On this plate the table of a sample polishing machine moves 170 mm fore and aft, and a tool force of 10 N should sink it by much less than the 1 µm step. From its centre (x across, y along the travel), it lies on four rail carriages at x = ±84, y = ±45, each with M3 threads 4 mm deep, 25 mm apart across and 20 mm along, and in the same plane on a ball nut's housing with M4 threads at x = ±15, y = ±6 and a grease inlet at x = 6.5, y = 3. Above stand two 12 mm plates centred on x = ±60, with M5 threads at y = 0 and ±50 and 4 mm dowels at ±35; a drag chain's arm joins the left edge (−x) with two M3 screws at y = ±7, 4.5 mm above the underside, fixed parts begin at x = 110 and 75 mm behind the centre at the end of travel, and drive brackets pass 2 mm below. Thirty a year.

Stiffness sets the thickness. I take a 12 mm plate of 6061-T6, 204 × 132 mm, and mill it. The uprights stand only 24 mm inside the rails, so 5 N on each bends the plate by 5 × 24² × (3 × 168 − 4 × 24) / (6 × 69,000 × 19,000) = 0.00015 mm, or 0.15 µm.

Every screw head is sunk. Those for the carriages bear 6.5 mm above the underside, so an M3 × 10 screw enters 3.5 mm of the 4 mm thread and does not touch bottom. The M5 screws of the uprights come from below, and their heads stay inside the plate. Four dowel holes of 3.98 mm hold their pins tight and fix where the uprights stand.

The width covers the carriages and their outer screws. An M6 port continues the nut's grease way to the top. Two M3 threads in the left edge take the chain's arm, and two on top take cable ties.

CAD program (CadQuery, mm):

```python
"""Y carriage. x and y count from its centre, z from the bench: its underside lies at z = 132."""

import cadquery as cq

BOTH = (-1, 1)
PITCH = {3: 0.5, 6: 1}
CLEAR = {3: 3.4, 4: 4.5, 5: 5.5}
CAP_HEAD = {3: (5.5, 2.5), 4: (7, 3), 5: (8.5, 4)}  # ISO 4762: head, key
PAD_Z = 86
AXIS_H = 22
NUT_H = 24
GUIDE_GRIP = 6.5
XY_GUIDES = 45
Y_GAUGE = 84
PLATE_T, SLIDE_HALF = 12, 66
CARRIAGE_Z = PAD_Z + AXIS_H + NUT_H
CARRIAGE_HALF = Y_GAUGE + 18
CHEEK_X = 54
PIN_TIGHT = 3.98


def tap(plate, at, d, depth):
    """A blind thread, its core hole two pitches deeper."""
    return (
        plate.pushPoints(at).hole(d, depth)
        .pushPoints(at).hole(d - PITCH[d], depth + 2 * PITCH[d])
    )


def counterbore(plate, at, d, grip):
    """A cap screw's hole; the head bears at a distance of grip from the joint face."""
    return plate.pushPoints(at).cboreHole(CLEAR[d], CAP_HEAD[d][0] + 1, PLATE_T - grip)


HOUSING_HOLES = [(s * 15, t * 6) for s in BOTH for t in BOTH]
GREASE_WAY = (6.5, 3)
GREASE_D = 3.3
GUIDE_HOLES = [
    (s * Y_GAUGE + u * 12.5, t * XY_GUIDES + v * 10)
    for s in BOTH for t in BOTH for u in BOTH for v in BOTH
]
CHEEK_BOLTS = [(s * (CHEEK_X + PLATE_T / 2), y) for s in BOTH for y in (-50, 0, 50)]
CHEEK_PINS = [(s * (CHEEK_X + PLATE_T / 2), t * 35) for s in BOTH for t in BOTH]
Y_ARM_HOLES = [(s * 7, CARRIAGE_Z + 4.5) for s in BOTH]
MOUNTS = [(-28, -40), (22, -22)]  # for cable ties

carriage = (
    cq.Workplane("XY", origin=(0, 0, CARRIAGE_Z))
    .box(2 * CARRIAGE_HALF, 2 * SLIDE_HALF, PLATE_T, centered=(True, True, False))
    .edges("|Z").fillet(3)
)

# From the top: guide blocks, nut housing, grease port, cheek pins and mounts
carriage = carriage.faces(">Z").workplane(origin=(0, 0, 0))
carriage = counterbore(carriage, GUIDE_HOLES, 3, GUIDE_GRIP)
carriage = counterbore(carriage, HOUSING_HOLES, 4, 7.5)
carriage = tap(carriage, [GREASE_WAY], 6, 7)
carriage = carriage.pushPoints([GREASE_WAY]).hole(GREASE_D)
carriage = carriage.pushPoints(CHEEK_PINS).hole(PIN_TIGHT)
carriage = tap(carriage, MOUNTS, 3, 8)

# The cheeks stand on the top face, their screws come from below
carriage = carriage.faces("<Z").workplane(origin=(0, 0, 0))
carriage = counterbore(carriage, CHEEK_BOLTS, 5, 6)

# Y chain arm, on the left edge
carriage = carriage.faces("<X").workplane(origin=(0, 0, 0))
carriage = tap(carriage, Y_ARM_HOLES, 3, 8)

result = carriage
```
